A discharge gate swings on two short shafts, one through each side wall of a shaken steel box. Design the part that holds a shaft's bush in the wall. Datum: the wall's outer face, outward positive.

- The wall is 3 mm sheet, and its hole can be cut to suit. A 4 mm lining is added inside later, so its surface lies at -7 mm.
- Plastic bush: 16 mm bore, 18 mm outside, 10 mm long. It must carry no end thrust.
- Friction rings, 16.25 x 27.5 mm and 3 mm thick, bear on both ends of one of the two parts with 1.5 kN. The inner ring's seat is level with the lining; the outer one lies 3 to 6 mm outside the wall.
- The rings brake the gate with 8 N m in all. A hand may pull with 200 N on the lever.
- Both parts, 536 mm apart over the walls, share one axis.
- Wet surroundings. 120 pieces a year.

A 3 mm wall is too thin to hold a 10 mm bush or to offer a ring a seat, so the wall gets a turned steel boss, welded in. S235 welds to the sheet without trouble.

A 27.8 mm spigot, 7 mm long, fills the wall's 28 mm hole and ends level with the lining. A collar, 34 mm across and 4 mm thick, stops the boss against the wall and gives the weld a corner. It also lifts the outer ring 4 mm off the wall, clear of the bead.

The boss is 11 mm long and the bush 10 mm, so the rings press on steel and never on the bush. Outside the chamfered bore a ring has about 310 mm² of seat, or 4.8 N/mm².

Welding pulls the walls about, so the two 18 mm bores are reamed in line afterwards. A boss turned to 18 mm beforehand would leave the reamer nothing to cut, and the bores would stay wherever the welding put them. So the bore is turned to 17 mm, which leaves 0.5 mm a side to bring the two onto one axis; then both are bored and reamed in line to 18 H7. The chamfer at the bore's outer end is turned 1 mm deep, so that 0.5 mm of it is left round a centred bore to lead the bush in.

The part in CadQuery (millimetres):

```python
"""Pivot boss."""

import cadquery as cq

SHEET = 3
CHAMFER, SPIGOT_PLAY = 0.5, 0.2  # on turned edges; of a welded boss in its cut hole
LINING = 4
BOSS_D, BOSS_COLLAR_D, BOSS_COLLAR = 28, 34, 4
BUSH_D = 18
BORE_STOCK = 0.5  # a side, for boring and reaming both bosses in line to 18 H7 after welding

boss = (
    cq.Workplane("XY")
    .circle(BOSS_COLLAR_D / 2)
    .extrude(BOSS_COLLAR)
    .faces("<Z")
    .workplane()
    .circle((BOSS_D - SPIGOT_PLAY) / 2)
    .extrude(SHEET + LINING)
    .faces(">Z")
    .edges()
    .chamfer(CHAMFER)
    .faces(">Z")
    .workplane()
    .cskHole(BUSH_D - 2 * BORE_STOCK, BUSH_D + 2 * CHAMFER, 90)  # as turned; its chamfer outlasts the reaming
)

result = boss
```
